A robot's drive wheel is a hub motor whose shell turns round a fixed axle. This part closes the shell on the inboard side, carries one bearing and drives the brake. Datum: the shell's end face on the axis, positive into the motor.
1. Shell: 136 mm outside, bore 122.1, six M3 threads on a 129 circle.
2. Bearing 6003 (35 outside, 10 wide) from −5 to +5; its outer ring turns with the wheel.
3. Shaft seal 30 × 7 from −13 to −6.
4. Encoder ring 56 × 44 × 2.5 from +2.5 to +5.
5. Brake disc with a 38.2 mm square hole, from −12.3 to −8.7, takes 18 N m. The brake's body has a 48 bore, and its face lies at −6.
6. Magnets hold the closed motor together, yet it must open for repair.
7. Indoor floors, dust and splashes. 300 a year.

Bearing, seal, shell and encoder all have to run on one axis, so I turn the part from 6061-T6 bar and mill only the square.

The flange is 135 mm across and 4 mm thick. A spigot of 122.05 mm centres it in the shell with 0.05 mm of play. The bearing seat is 34.98 mm, a press fit, because the outer ring turns. The seal sits inboard of it in a 30 mm bore, and a 43.9 mm step carries the encoder ring.

Outside stands a 9 mm long boss, milled to a 38 mm square with 10 mm corner radii. It measures 45.5 mm over the corners and so turns inside the brake's 48 mm bore. At 18 N m each flat takes about 750 N on 9 × 3.6 mm, or 23 MPa on average.

Six 3.4 mm holes take the screws. Three M3 threads between them let the same screws jack the lid off against the magnets.

CAD program (OpenSCAD, mm):

```openscad
// Wheel lid. z = 0 is the flange's outer face and z points into the motor; the brief's datum, the shell's end face, lies at z = 4.

$fn = 192;
eps = 0.01;

CLEAR_3 = 3.4;
RIM_D = 136;
LID_T = 4;
LID_SPIGOT = 2.5;
LID_BOSS_L = 9;
LID_PCD = 129;
// the square turns the brake's disc; three of the lid's screws jack it off
LID_SQUARE = 38;
LID_SQUARE_R = 10;
JACK_ANGLE = 30;
LID_CHAMFER = 0.5;
MAGNET_D = 122;
BEARING_OD = 35;
BEARING_W = 10;
BEARING_ATS = [-1, 47];
SEAL_OD = 30;
ENCODER_BORE = 44;
ENCODER_T = 2.5;

BEARING_SEAT = BEARING_OD - 0.02;
LID_TOP = LID_T + LID_SPIGOT + ENCODER_T;
LID_FRONT = [
    [ENCODER_BORE - 0.1, LID_TOP],
    [ENCODER_BORE - 0.1, LID_T + LID_SPIGOT],
    [MAGNET_D - 0.95, LID_T + LID_SPIGOT],
    [MAGNET_D + 0.05, LID_T + LID_SPIGOT - 0.5],
    [MAGNET_D + 0.05, LID_T],
    [RIM_D - 1, LID_T]
];
LID_BORE = [
    [BEARING_OD + 1, BEARING_ATS[0] + BEARING_W],
    [BEARING_SEAT, BEARING_ATS[0] + BEARING_W - 0.5],
    [BEARING_SEAT, BEARING_ATS[0]],
    [SEAL_OD, BEARING_ATS[0]],
    [SEAL_OD, 0.7 - LID_BOSS_L],
    [SEAL_OD + 0.5, -LID_BOSS_L]
];

// A round piece, from the (diameter, z) corners of its half section.
module round_piece(points) {
    rotate_extrude()
        polygon([for (p = points) [p[0] / 2, p[1]]]);
}

// The square boss, chamfered at its outer end and rooted in the flange.
module boss() {
    c = LID_SQUARE / 2 - LID_SQUARE_R;
    hull()
        for (x = [-c, c], y = [-c, c])
            translate([x, y, -LID_BOSS_L]) {
                cylinder(r1 = LID_SQUARE_R - LID_CHAMFER, r2 = LID_SQUARE_R, h = LID_CHAMFER);
                translate([0, 0, LID_CHAMFER])
                    cylinder(r = LID_SQUARE_R, h = LID_BOSS_L - LID_CHAMFER + LID_T / 2);
            }
}

module screw_holes(d, count, start = 0) {
    for (i = [0 : count - 1])
        rotate([0, 0, start + i * 360 / count])
            translate([LID_PCD / 2, 0, -1])
                cylinder(d = d, h = LID_T + 2);
}

module lid() {
    difference() {
        union() {
            round_piece(concat([[0, 0], [0, LID_TOP]], LID_FRONT, [[RIM_D - 1, 0]]));
            boss();
        }
        round_piece(concat(
            [[0, LID_TOP + eps], [BEARING_OD + 1, LID_TOP + eps]],
            LID_BORE,
            [[SEAL_OD + 0.5, -LID_BOSS_L - eps], [0, -LID_BOSS_L - eps]]
        ));
        screw_holes(CLEAR_3, 6);
        screw_holes(3, 3, JACK_ANGLE);
    }
}

lid();
```
